This is the fixed part of a robot's wrist; 300 a year. The datum is the centre of the bend axis x, with y toward the forearm. An 81 mm wide head turns about x and sweeps up to 85 mm behind it. A reducer at x = 50 and a stub axle at x = −50 carry it; both have a 64 mm body, an 80 mm flange and M3 screws on a 72 mm circle, twelve in the reducer and six in the axle. A 40 mm square motor, 98 mm long, lies across at y = 127.5, on a plate seated at x = 56 that slides 2 mm either way along y under four M4 screws. This tensions the 9 mm belt to the reducer, which runs at x = 80. At y = 220 the forearm tube offers an 88 mm bore, 5 mm deep, and twelve M5 holes on a 109 mm circle, with a hole for a 4 mm dowel among them at the top. Leads enter through the tube and are held by a clamp with one M4 screw; an earth lug needs an M5 thread. The static bending there is about 45 N m. The wrist must pass a 220 mm round opening, in overspray, with covers on both sides.

The head needs support on both sides and the motor must lie behind it, so the body is a fork with a hollow root. That shape asks for a core: I sand-cast it in A356 and machine the flanks, the slopes and the spigot.

The slot is 84 mm wide, 1.5 mm clear of the head on each side, and ends at y = 98, 13 mm behind the sweep. Its cheeks are 8 mm thick at the bearing seats; the slot's end wall and the spigot are about 6 mm, the slopes 8 to 10 mm, and the root's top and bottom 7 to 17 mm. The rims that carry the covers are 15 to 17 mm wide. Both seats have the same 64 mm bore.

The flanks stand at x = ±74 and leave a sunk tray on each side, one for the reducer's flange and the motor's plate, and one for the leads. The belt itself runs 1 to 10 mm outside the flank, so the cover on that side must bulge over it. From y = 160 they slope in at 15° toward the tube. The body is about 120 mm high at the axis, so its corners lie within a 192 mm circle and leave room for the covers.

A spigot of 87.92 mm, 4 mm high, centres the body in the tube, and a 4 mm dowel sets its angle. A lug inside holds the leads' clamp.

When its plate is slid 2 mm toward the axis, the motor's edge is at y = 127.5 − 20 − 2 = 105.5. The back of the slot's end wall and the near edge of the motor's opening are left as cast, so I set both at y = 103.5, which leaves the motor 2 mm. With the slot ending at y = 100 they would stand at y = 105.5 and touch it.

The part in CadQuery (millimetres):

```python
"""Wrist body."""

import math
import cadquery as cq

STOCK = 2.5
DRAFT = 1
LEAD = 0.6
EASY_FIT = 0.08
SPONGE = 1
SMALL_DOWEL = (4, 12)
DOWEL_TIGHT = 0.01  # its hole is reamed under size
ZERO_HOLE, ZERO_BACK = (3, 3), 5  # each axis is zeroed by a two-pin gauge in a reamed hole on each side of its seam
PITCHES = {3: 0.5, 4: 0.7, 5: 0.8, 6: 1, 8: 1.25, 10: 1.5, 14: 2}
TAP_DRILLS = {(3, 0.5): 2.5, (4, 0.7): 3.3, (5, 0.8): 4.2, (6, 1): 5, (8, 1.25): 6.8, (10, 1.5): 8.5, (10, 1): 9, (14, 2): 12, (14, 1.5): 12.5, (32, 1.5): 30.5}
TUBE_FRONT = 220
TUBE_FLANGES = ((60.5, 12), (68, 14))  # radius and thickness: at the wrist, at the elbow
TUBE_SCREW_R, TUBE_SCREW_TURN, TUBE_SPIGOT = (54.5, 57.5), (15, 6.4), (88, 4)
WRIST_R, WRIST_HIGH, WRIST_HALF, WRIST_KINK, WRIST_SLOPE = 59, 50, 74, 160, 15
SLOT_HALF, SLOT_END, WRIST_WALL = 42, 98, 6
GUARD_SCREWS, GUARD_REAR_SCREW = ((-49, 0), (99, 42), (99, -42)), (48, 42)  # the rear pair: along the slope, and up
SLIDE = 2
J5_SEAT, J5_PLATE_SEAT, J5_PLATE, J5_PLATE_SCREWS = 50, 56, (44, 64), (26, 55)
J5_FLANGE = (80, 9)
J5_BODY = (64, 16, 15.5)
J5_PCD = 72
BELT_PITCH = 3
J5_BELT = (30, 30, 115)
LEAD_CLAMP = (15, 12, 22, 4)
CLAMP_FOOT = 2
WRIST_CLAMP_Y = 214
WRIST_EARTH = (138, 28)


def sin(degrees):
    return math.sin(math.radians(degrees))


def cos(degrees):
    return math.cos(math.radians(degrees))


def tan(degrees):
    return math.tan(math.radians(degrees))


def side(x, y=0, z=0):
    """The plane across x at that place; its u and v are y and z."""
    return cq.Workplane("YZ", origin=(x, y, z))


def across(y, z=0):
    """The plane across y at that place; its u and v are z and x."""
    return cq.Workplane("ZX", origin=(0, y, z))


def drilled(places, d, depth, drill, run_out):
    """Cutters for blind holes down from the places, each ending in the drill's run-out and point."""
    bottom = depth + run_out
    hole = (
        cq.Workplane("XZ")
        .polyline([(0, 1), (d / 2, 1), (d / 2, -depth), (drill / 2, -depth), (drill / 2, -bottom), (0, -bottom - 0.3 * drill)])
        .close()
        .revolve(360, (0, 0, 0), (0, 1, 0))
        .val()
    )
    return places.eachpoint(lambda at: hole.moved(at), True)


def tapped(places, m, length, grip):
    """For screws of that length, whose heads bear so far above the places."""
    pitch = PITCHES[m]
    return drilled(places, m, length - grip + 2 * pitch, TAP_DRILLS[m, pitch], 2.5 * pitch)


def reamed(places, d, depth):
    return drilled(places, d, depth, round(d - 0.2, 1), 0.5)


def belt_span(teeth):
    """The distance between the pulleys at which the belt is taut."""
    big, small, loop = (n * BELT_PITCH for n in teeth)
    free = (loop - (big + small) / 2) / 4
    return free + math.sqrt(free ** 2 - ((big - small) / math.pi) ** 2 / 8)


def keyhole(x, r, half, end, hollow):
    """A round about the bend axis with a bar toward the forearm, as (y, z)."""
    u, v = math.sqrt((r + hollow) ** 2 - (half + hollow) ** 2), half + hollow  # centre of the hollow
    k = r / (r + hollow)
    return (
        side(x)
        .moveTo(end, -half)
        .lineTo(end, half)
        .lineTo(u, half)
        .tangentArcPoint((u * k, v * k), relative=False)
        .threePointArc((-r, 0), (u * k, -v * k))
        .tangentArcPoint((u, -half), relative=False)
        .close()
    )


motor = belt_span(J5_BELT)

# The fork from above: parallel, then narrowing to the forearm
plan_rear = TUBE_FRONT + 20
narrow = WRIST_HALF - (plan_rear - WRIST_KINK) * tan(WRIST_SLOPE)
wrist_plan = (
    cq.Workplane("XY", origin=(0, 0, -80))
    .polyline([
        (WRIST_HALF, -80), (WRIST_HALF, WRIST_KINK), (narrow, plan_rear),
        (-narrow, plan_rear), (-WRIST_HALF, WRIST_KINK), (-WRIST_HALF, -80),
    ])
    .close()
    .extrude(160)
)

# Two drafted halves that meet on the mould's parting, and the round that meets the tube
rear, round_r = TUBE_FRONT + STOCK, TUBE_FLANGES[0][0] + 0.5
bend_y = TUBE_FRONT - 18
lean = math.degrees(math.atan2(round_r - (WRIST_HIGH - 1), bend_y - (SLOT_END + 6)))
bend = 80 * tan(lean / 2)
tube_end = (
    cq.Workplane("XY")
    .moveTo(0, SLOT_END + 6)
    .lineTo(WRIST_HIGH - 1, SLOT_END + 6)
    .lineTo(round_r - bend * sin(lean), bend_y - bend * cos(lean))
    .tangentArcPoint((round_r, bend_y + bend), relative=False)
    .lineTo(round_r, rear + 1.5)
    .lineTo(0, rear + TUBE_SPIGOT[1] + 6)
    .close()
    .revolve(360, (0, 0, 0), (0, 1, 0))
)
wrist_body_skin = (
    keyhole(0, WRIST_R + 1.3, WRIST_HIGH + 1.3, rear + 1, 24)
    .extrude(WRIST_HALF + 5, taper=DRAFT)
    .mirror("YZ", union=True)
    .union(tube_end)
    .intersect(wrist_plan)
)

wrist_slot = (
    cq.Workplane("XY")
    .box(2 * SLOT_HALF, SLOT_END + 90, 160)
    .edges("|Z and >Y")
    .fillet(6)
    .translate((0, (SLOT_END - 90) / 2, 0))
)

# The slot for the head, the motor's room, and a tray under each cover.
inner, front = J5_PLATE_SEAT - 8, SLOT_END + WRIST_WALL
tray = (
    keyhole(J5_SEAT + STOCK, J5_FLANGE[0] / 2 + 2.5, 35, WRIST_KINK - 2, 8)
    .extrude(WRIST_HALF + 12 - J5_SEAT - STOCK)
    .edges("|X and >Y")
    .fillet(6)
    .cut(side(J5_SEAT, SLOT_END + 37).rect(70, 80).extrude(J5_PLATE_SEAT + STOCK - J5_SEAT))
    .union(side(inner - 2, motor + 3).rect(54, 44).extrude(J5_PLATE_SEAT + 7 - inner).edges("|X").fillet(3))  # the motor passes with its plugs on, and has 2 mm left when slid toward the axis
    .union(side(SLOT_HALF - 2).circle(J5_BODY[0] / 2 - STOCK).extrude(J5_SEAT + 7 - SLOT_HALF))
)
motor_room = (
    across(front - 0.5)
    .rect(2 * (WRIST_HIGH - WRIST_WALL), 2 * inner)
    .extrude(TUBE_FRONT - 17 - (front - 0.5))
    .edges("|Y")
    .fillet(8)
)
flank_room = (
    cq.Workplane("XY", origin=(0, 0, -33))
    .polyline([
        (WRIST_HALF - 9, WRIST_KINK - 8), (WRIST_HALF - 19, TUBE_FRONT - 19),
        (-(WRIST_HALF - 19), TUBE_FRONT - 19), (-(WRIST_HALF - 9), WRIST_KINK - 8),
    ])
    .close()
    .extrude(66)
    .edges("|Z")
    .fillet(3)
)
clamp_lug = (
    across(WRIST_CLAMP_Y - 13, (WRIST_HIGH + LEAD_CLAMP[2] - 7) / 2)
    .rect(WRIST_HIGH - LEAD_CLAMP[2] + 7, 14)
    .extrude(13)
    .edges("|Y")
    .fillet(6)
)
wrist_body_room = (
    wrist_slot
    .union(motor_room)
    .union(across(front + 10).circle(TUBE_SPIGOT[0] / 2 - 6).extrude(TUBE_FRONT + 15 - front))
    .union(flank_room)
    .union(tray.mirror("YZ", union=True))
    .cut(clamp_lug)  # lug for the leads' clamp
)

# Machined faces: the tube's spigot, the motor plate's seats and the bores of the bend axis
r, high = (TUBE_SPIGOT[0] - EASY_FIT) / 2, TUBE_SPIGOT[1]
spigot = (
    cq.Workplane("XY", origin=(0, TUBE_FRONT, 0))
    .polyline([(r, 0), (100, 0), (100, 20), (0, 20), (0, high), (r - LEAD, high), (r, high - LEAD)])
    .close()
    .revolve(360, (0, 0, 0), (0, 1, 0))
)
J5_PLATE_POCKET = (J5_PLATE[0] + 2 * SLIDE + 8, J5_PLATE[1] + 4, 5)
plate_pocket = (
    side(J5_PLATE_SEAT, motor)
    .rect(*J5_PLATE_POCKET[:2])
    .extrude(4)
    .edges("|X")
    .fillet(J5_PLATE_POCKET[2])
)
flange_r, bore_r = J5_FLANGE[0] / 2 + 1, J5_BODY[0] / 2
bore_end = SLOT_HALF - J5_SEAT - 1
j5_bore = (
    cq.Workplane("XY", origin=(J5_SEAT, 0, 0))
    .polyline([(5, 0), (5, flange_r), (0, flange_r), (0, bore_r + LEAD), (-LEAD, bore_r), (bore_end, bore_r), (bore_end, 0)])
    .close()
    .revolve(360, (0, 0, 0), (1, 0, 0))
)
body = (
    wrist_body_skin
    .cut(wrist_body_room)
    .cut(spigot)
    .cut(plate_pocket.mirror("YZ", union=True))
    .cut(j5_bore.mirror("YZ", union=True))
)

# Threads through the walls: the bend axis's unit and axle, the motor plate, and the earth lug on the far seat
body = (
    body
    .cut(side(J5_SEAT).polarArray(J5_PCD / 2, 15, 360, 12).circle(3 / 2).extrude(-9))
    .cut(side(-J5_SEAT).polarArray(J5_PCD / 2, 30, 360, 6).circle(3 / 2).extrude(9))
    .cut(side(J5_PLATE_SEAT, motor).rarray(*J5_PLATE_SCREWS, 2, 2).circle(4 / 2).extrude(-9))
    .cut(side(-J5_PLATE_SEAT).pushPoints([WRIST_EARTH]).circle(5 / 2).extrude(9))
)

# Blind threads: the tube, the leads' clamp and the guards
tube_screws = across(TUBE_FRONT).polarArray(TUBE_SCREW_R[0], TUBE_SCREW_TURN[0], 360, 12)
body = body.cut(tapped(tube_screws, 5, 20, TUBE_FLANGES[0][1]))
body = body.cut(tapped(across(WRIST_CLAMP_Y).pushPoints([(LEAD_CLAMP[2], 0)]), LEAD_CLAMP[3], 8, CLAMP_FOOT))
for way in (1, -1):
    flank = cq.Plane((way * WRIST_HALF, 0, 0), (0, 1, 0), (way, 0, 0))
    slope = cq.Plane(
        (way * WRIST_HALF, WRIST_KINK, 0),
        (-way * sin(WRIST_SLOPE), cos(WRIST_SLOPE), 0),
        (way * cos(WRIST_SLOPE), sin(WRIST_SLOPE), 0),
    )
    rear_pair = [(GUARD_REAR_SCREW[0], a * GUARD_REAR_SCREW[1]) for a in (-1, 1)]
    body = body.cut(tapped(cq.Workplane(flank).pushPoints(GUARD_SCREWS), 3, 10, SPONGE + 2))
    body = body.cut(tapped(cq.Workplane(slope).pushPoints(rear_pair), 3, 10, SPONGE + 2))

# Reamed holes
tube_dowel = across(TUBE_FRONT).pushPoints([(TUBE_SCREW_R[0], 0)])
body = body.cut(reamed(tube_dowel, SMALL_DOWEL[0] - DOWEL_TIGHT, SMALL_DOWEL[1] / 2 + 0.5))
wrist_zero = cq.Plane((-SLOT_HALF - ZERO_BACK, 0, -WRIST_R - 0.5), (1, 0, 0), (0, 0, -1))  # the bend axis is zeroed with the head in line with the forearm
body = body.cut(reamed(cq.Workplane(wrist_zero).pushPoints([(0, 0)]), *ZERO_HOLE))

result = body
```
